Design the body that joins a servo motor's two end plates and holds its stator. Stations run back from the front end; angles run anticlockwise seen from the front, and the connector side is at 180 degrees.

- End plates at 0 and 92: spigots 121 h6 x 5 and 121.98 x 3.5, O-rings 122 x 1.5, M6 screws entering up to 13.5 on a 136 circle at 56 degrees and every 90. Rear dowel: 6 mm, same circle, 34 degrees.
- Steel stator: 122.2 across, 13 to 73 back, 21.5 N m, tight at 130 °C. A 5 mm pin sets its angle, 62 back at 180 degrees.
- Connector box: centred 70 back, foot 64.8 from the axis, M3 screws at ±12 along and ±23 across, 40 mm square gasket squeezed to 0.8. Leads pass 84.5 back. M4 earth screw 79 back, 13 across toward 90 degrees.
- M8 heads, 13 wide, pass along the diagonals on a 145 circle.

Stay within 130 mm square. Coolant spray; 30,000 yearly.

The section hardly changes over 92 mm, so I extrude it in 6063-T6, saw it and bore it. The die gives the four corner notches for the M8 heads, the grooves on the flats, and 5 mm ports that are already the core holes for M6.

The stator's bore is 122 H7, 0.2 mm under the stator. The housing goes on hot. Aluminium outgrows steel by 0.0014 mm/K at this size, so the nominal grip lasts to about 160 °C, the widest bore's to 134. In front the bore steps down to 121, which takes the front spigot and gives the stator a shoulder.

O-ring seats 1.15 deep squeeze the 1.5 cord by 23%.

The box's seat is milled 0.2 deep and left bare, so that it earths the box. A pocket 0.8 deeper sets the gasket's squeeze, and an 18 mm square window passes the leads. The box's screw holes lie outside the gasket, so they are blind.

CAD program (CadQuery, mm):

```python
"""Housing. Its front face lies at z = 0, its rear face below. Names that end in _z are stations from the motor's mounting face, 18 mm ahead of the housing's front face."""

from math import cos, radians, sin, tan
import cadquery as cq

frame = 130
edge_break = 0.3
pitch = {2: 0.4, 2.5: 0.45, 3: 0.5, 4: 0.7, 6: 1}  # ISO metric coarse
gasket_gap = 0.8
front_len = 18
housing_len = 92
housing_z, rear_z = -front_len, -front_len - housing_len
notch_tip, notch_root, notch_reach = 43.5, 44.5, 48.5
notch_tip_r, notch_root_r = 3, 2.5
groove_w, groove_pitch, groove_first, groove_depth, groove_r = 4, 5.5, 21.5, 3, 0.5
tie_pcd, tie_angle, tie_thread = 136, 56, 6
tie_tapped, port_d = 16, 5
dowel_d = 6
dowel_seat = 8
front_bore, stator_bore = 121, 122
o_ring_seat_d = 126.2
o_ring_seat_depth = 1.15
seat_depth, seat_z, seat_w, seat_corner = 0.2, -65.5, 61.8, 5  # the box's seat, milled from groove to groove and left bare, so that it earths the box
pad_w = 40.4
pad_r = 3.2
foot_screw_tapped = 5.3
window_z, window_len, window_w, window_r = -96, 18, 18, 4
earth_z, earth_y, earth_thread = -97, 13, 4
power_z = -88
box_screw_x, box_screw_y = 12, 23
stack_z = -31
pin_d = 5
key_pin_z = -80


def polar(r, angle):
    return r * cos(radians(angle)), r * sin(radians(angle))


def circle_of(pcd, count, first=0):
    return [polar(pcd / 2, first + k * 360 / count) for k in range(count)]


def grid_of(x, y):
    return [(x, y), (-x, y), (-x, -y), (x, -y)]


def ring(points):
    """A section (radius, height) revolved about Z."""
    return cq.Workplane("XZ").polyline(points).close().revolve(360, (0, 0, 0), (0, 1, 0))


def outline_corners():
    """The body's section, corner by corner: a square with four notches for the mounting bolts."""
    half = frame / 2
    quarter = [(half, notch_tip), (notch_reach, notch_root), (notch_root, notch_reach), (notch_tip, half)]
    return [(x * c - y * s, x * s + y * c) for c, s in ((1, 0), (0, 1), (-1, 0), (0, -1)) for x, y in quarter]


def at_notch_tip(edge):
    center = edge.Center()
    return max(abs(center.x), abs(center.y)) > frame / 2 - 0.01


def at_notch_root(edge):
    center = edge.Center()
    return max(abs(center.x), abs(center.y)) < notch_reach + 0.01


def drill_point(d):
    return d / 2 / tan(radians(70))


def blind_hole(d, depth, core, floor):
    """From z = 0 down: d across to depth, the drilled core to floor, then the drill's point."""
    return ring([(0, 0), (d / 2, 0), (d / 2, -depth), (core / 2, -depth), (core / 2, -floor), (0, -floor - drill_point(core))])


def tapped_hole(d, depth):
    return blind_hole(d, depth, d - pitch[d], depth + 3 * pitch[d])


def reamed_hole(d, depth):
    return blind_hole(d, depth, d - 0.2, depth + 1)


tie_holes = circle_of(tie_pcd, 4, tie_angle)
spare_ports = circle_of(tie_pcd, 4, 90 - tie_angle)
dowel_at = spare_ports[0]
box_holes = grid_of(box_screw_x, box_screw_y)
pad_x = frame / 2 - seat_depth - gasket_gap
step, seat_r, end = stack_z - housing_z, o_ring_seat_d / 2, -housing_len

# The outer edges of both ends are broken; the grooves end square against the shields
housing = (
    cq.Workplane("XY")
    .polyline(outline_corners())
    .close()
    .extrude(end)
    .edges("|Z")
    .filter(at_notch_tip)
    .fillet(notch_tip_r)
    .edges("|Z")
    .filter(at_notch_root)
    .fillet(notch_root_r)
    .faces("|Z")
    .edges()
    .chamfer(edge_break)
)

# Two bands of three grooves on each side, of two on the receptacles' side, and eight ports
for side in (0, 90, 180, 270):
    first = 1 if side == 180 else 0
    places = [way * (groove_first + groove_w / 2 + k * groove_pitch) for way in (1, -1) for k in range(first, 3)]
    grooves = (
        cq.Workplane("XY")
        .pushPoints([(frame / 2, y) for y in places])
        .rect(2 * groove_depth, groove_w)
        .extrude(end)
        .edges("|Z")
        .fillet(groove_r)
    )
    housing = housing.cut(grooves.rotate((0, 0, 0), (0, 0, 1), side))
housing = housing.cut(cq.Workplane("XY").pushPoints(tie_holes + spare_ports).circle(port_d / 2).extrude(end))

# Bore with the stator's shoulder and an O-ring seat at each end
housing = housing.cut(
    ring([
        (0, 0),
        (seat_r, 0),
        (seat_r, -o_ring_seat_depth),
        (front_bore / 2 + 0.3, -o_ring_seat_depth),
        (front_bore / 2, -o_ring_seat_depth - 0.3),
        (front_bore / 2, step),
        (stator_bore / 2, step),
        (stator_bore / 2, end + o_ring_seat_depth + 0.3),
        (stator_bore / 2 + 0.3, end + o_ring_seat_depth),
        (seat_r, end + o_ring_seat_depth),
        (seat_r, end),
        (0, end),
    ])
)
housing = housing.cut(cq.Workplane("XY").pushPoints(tie_holes).circle(tie_thread / 2).extrude(-tie_tapped))
housing = housing.cut(cq.Workplane("XY", origin=(0, 0, end)).pushPoints(tie_holes).circle(tie_thread / 2).extrude(tie_tapped))
housing = housing.cut(
    reamed_hole(dowel_d, dowel_seat).rotate((0, 0, 0), (1, 0, 0), 180).translate((*dowel_at, end))
)

# The power box's seat runs out at the rear end
pad = cq.Plane(origin=(-pad_x, 0, -housing_z), xDir=(0, 0, 1), normal=(-1, 0, 0))
seat_len = seat_z - rear_z + seat_corner
housing = housing.cut(
    cq.Workplane(pad)
    .workplane(offset=gasket_gap)
    .center(seat_z - seat_len / 2, 0)
    .rect(seat_len, seat_w)
    .extrude(seat_depth)
    .edges("|X")
    .fillet(seat_corner)
)

# Under the box: the gasket's pocket, the leads' window, holes for earth screw and stator pin
housing = housing.cut(
    cq.Workplane(pad).center(power_z, 0).rect(pad_w, pad_w).extrude(gasket_gap).edges("|X").fillet(pad_r)
)
housing = housing.cut(
    cq.Workplane(pad).center(window_z, 0).rect(window_len, window_w).extrude(-12).edges("|X").fillet(window_r)
)
housing = housing.cut(cq.Workplane(pad).center(earth_z, earth_y).circle(earth_thread / 2).extrude(-12))
housing = housing.cut(cq.Workplane(pad).center(key_pin_z, 0).circle(pin_d / 2).extrude(-12))

# The box's screws stand outside the gasket, so their holes are blind
screw_hole = tapped_hole(3, foot_screw_tapped).rotate((0, 0, 0), (0, 1, 0), -90)
for x, y in box_holes:
    housing = housing.cut(screw_hole.translate((-pad_x - gasket_gap, y, power_z + x - housing_z)))

result = housing
```
